A battery module is a steel case with a screwed lid. This frame joins the case's upper edge and carries the lid and its gasket.

- Datum: centre of the case, z from its stacking plane.
- Case inside: 537.6 x 347.6 mm, corner radius 6.8.
- Lid: underside at z 160.8, over a gasket squeezed to 2. Fourteen M4 screws: x ±48 and ±144 at y ±161; x ±260.5 at y 0 and ±100.
- Posts 10 across pass through at x ±240, y ±161 and carry the units above.
- Two cell rows, together 303.4 wide and from x -261.3 to 224.3, are lowered in; they may shift 12 in x on the way.
- At x -253, bolts with 10 mm heads (y ±36, ±116) and screws with 11 mm washers (y ±21) are driven from above.
- Rain on the frame leaves by slots in the back, lower edge at z 157.3.
- The 43.5 kg module is carried by its lid.
- IP55, -10 to 55 °C; 40,000 a year.

The frame must give the gasket an unbroken flat land and still let the cells through. I draw it from 1.2 mm DC01 as a shallow tray, turn it upside down and pierce a 504 x 306 window. That leaves 1.3 mm beside the rows. Their left ends pass under the land once they are nearly down.

Four notches at the left reach out to x -259.5, over the bolts and terminal screws. Outside them 5.7 mm of flat land remains for the gasket.

The flange hangs down 11 mm and is welded to the wall, so that this seam lies below the drain slots. The drawn edge, 3.6 mm in radius, forms a gutter along the wall that leads to them.

The lid's screws enter closed nuts, pressed into 5.4 mm holes, so no water follows the threads. Lifting puts at most 43.5 x 9.81 / 14 = 30 N on each, on average. Holes of 10.2 pass the posts, which keep the stack's weight off the frame. A weld all round each post shuts the 0.1 mm gap, through which rain could otherwise enter.

CAD program (build123d, mm):

```python
"""Rim frame, upside down: z = 0 is the gasket's land, which lies at z 158.8 in the case, and the flange points up.
It is turned over about the x axis, so that the notches stay at the left."""

from build123d import *

def corners(u, v, centre=(0, 0)):
    return [(centre[0] + a * u, centre[1] + b * v) for a in (-1, 1) for b in (-1, 1)]


def spaced(count, pitch):
    return [(k - (count - 1) / 2) * pitch for k in range(count)]


WIDTH, DEPTH, CORNER_R = 540, 350, 8
CLINCH = {4: (5.4, 7.9, 2), 5: (6.4, 8.7, 2)}
SHEET = 1.2
PAN_R = 2.4
RIM_DEPTH, RIM_WINDOW = 11, (504, 306, 4)
EDGE_Y = 161  # line of the posts and of the lid's screws along front and back
EDGE_SCREWS, END_SCREWS = [(x, s * EDGE_Y) for x in spaced(4, 96) for s in (-1, 1)], [(x, y) for y in spaced(3, 100) for x in spaced(2, 521)]
LID_SCREWS = EDGE_SCREWS + END_SCREWS
PINS = corners(240, EDGE_Y)
MODULE_POST_D = 10
CELL_T = 26.5
POLE_PITCH = 110
CELLS = 16
PAD_T = 1.5
FILM_T = 0.5
CELL_PITCH = CELL_T + PAD_T
ROW_L = CELLS * CELL_PITCH - PAD_T + 2 * FILM_T
ROW_X, ROW_Y = -23.5, 76
END_T = 12
END_BOLT_Y = 40
END_X = (ROW_L + END_T) / 2
TERMINAL_Y = ROW_Y - POLE_PITCH / 2
NOTCH_W = 12.5  # in the rim, over the bolts and terminals at the rows' left end
RIM_NOTCHES = [((NOTCH_W + 10, y1 - y0 + NOTCH_W, 5), [(ROW_X - END_X + 5, y) for y in spaced(2, y0 + y1)]) for y0, y1 in ((TERMINAL_Y, ROW_Y - END_BOLT_Y), (ROW_Y + END_BOLT_Y,) * 2)]
CUT = Mode.SUBTRACT
MIDDLE = ((0, 0),)


def level(z):
    return Plane.XY.offset(z)


def grown(size, by):
    """A rounded rectangle's width, height and radius, larger by so much all round."""
    return size[0] + 2 * by, size[1] + 2 * by, max(size[2] + by, 0.5)


def plates(plane, w, h, r=0, at=MIDDLE):
    with BuildSketch(plane) as sketch:
        with Locations(*at):
            if 2 * r >= min(w, h):
                SlotOverall(max(w, h), min(w, h), rotation=0 if w > h else 90)
            elif r:
                RectangleRounded(w, h, r)
            else:
                Rectangle(w, h)
    return sketch.sketch


def discs(plane, d, at=MIDDLE):
    with BuildSketch(plane) as sketch:
        with Locations(*at):
            Circle(d / 2)
    return sketch.sketch


def drawn_pan(depth, play=0):
    """The tray before it is pierced; it fits inside the wall."""
    with BuildPart() as pan:
        extrude(plates(level(0), *grown((WIDTH, DEPTH, CORNER_R), -SHEET - play)), depth)
        fillet(pan.edges().group_by(Axis.Z)[0], PAN_R + SHEET)
        offset(amount=-SHEET, openings=pan.faces().sort_by(Axis.Z)[-1])
    return pan.part


with BuildPart() as rim:
    add(drawn_pan(RIM_DEPTH))
    for window, at in [(RIM_WINDOW, MIDDLE), *RIM_NOTCHES]:
        extrude(plates(level(0), *window, at), SHEET, mode=CUT)
    for d, at in ((CLINCH[4][0], LID_SCREWS), (MODULE_POST_D + 0.2, PINS)):
        extrude(discs(level(0), d, at), SHEET, mode=CUT)

result = rim.part
```
